A supply cable of up to 120 mm² is pressed onto a flat copper bar inside a steel stirrup, and this screw does the pressing: an installer tightens it to 10 N m, which gives about 10 / (0.2 x 0.008) = 6,250 N. Measured from the bar's face, the stirrup's crown is tapped M8 from 22 to 27 mm, and the ribs of a plastic cover begin at 51 mm. Between crown and bar moves a 4 mm pressure plate with a 4.2 mm hole, countersunk at 90° to 6.2 mm on the cable side; the screw must take it down to the bare bar and lift it 15.5 mm, while the stirrup's cheeks keep it from turning; the box is dry, at -25 to +40 °C, and uses 10,000 a year.

The screw has to push hard, but also carry a plate that cannot turn with it. So the M8 shank ends in a 4 mm spigot, which passes through the plate and is riveted into its countersink. The flared end stops 0.3 mm short of the plate's face, so the plate does the pressing, and 0.1 mm of play all round lets the screw turn.

Riveting needs a soft, ductile steel, and C10C also suits heading and thread rolling at 10,000 a year. The thread's core of 32.8 mm² sees 6,250 / 32.8 = 190 MPa, which the cold-worked shank can bear. Zinc protects it.

The shank is 25 mm long. With the plate on the bare bar, the head stays 29 - 27 = 2 mm clear of the crown. Fully raised, the 4 mm head reaches 4 + 25 + 4 + 15.5 = 48.5 mm, just under the cover's ribs. The 13 mm hexagon fits the usual M8 socket.

CAD program (CadQuery, mm):

```python
"""Feed screw, drawn as riveted. Z = 0 is the shoulder that bears on the pressure plate, 4 mm over the bar's face when the plate lies on the bare bar; Z points to the head."""

import math
import cadquery as cq

d = 8
length = 25
flats = 13
head_h = 4
spigot_d = 4
plate_t = 4
SWIVEL_FLARE = 0.7
SWIVEL_SUNK = 0.3


def turned(profile):
    """Revolves a profile of radii and heights about Z."""
    return cq.Workplane("XZ").polyline(profile).close().revolve(360, (0, 0, 0), (0, 1, 0))


r, spigot, tip, top = d / 2, spigot_d / 2, SWIVEL_SUNK - plate_t, length + head_h

head = (
    cq.Workplane("XY")
    .workplane(offset=length)
    .polygon(6, flats / math.cos(math.pi / 6))
    .extrude(head_h)
    .intersect(turned([(0, top), (flats / 2, top), (flats / 2 + 2 * head_h, length), (0, length)]))
)
shank = turned([
    (0, length),
    (r, length),
    (r, 0.4),
    (r - 0.4, 0),
    (spigot, 0),
    (spigot, tip + SWIVEL_FLARE),
    (spigot + SWIVEL_FLARE, tip),
    (0, tip),
])
screw = head.union(shank)

result = screw
```
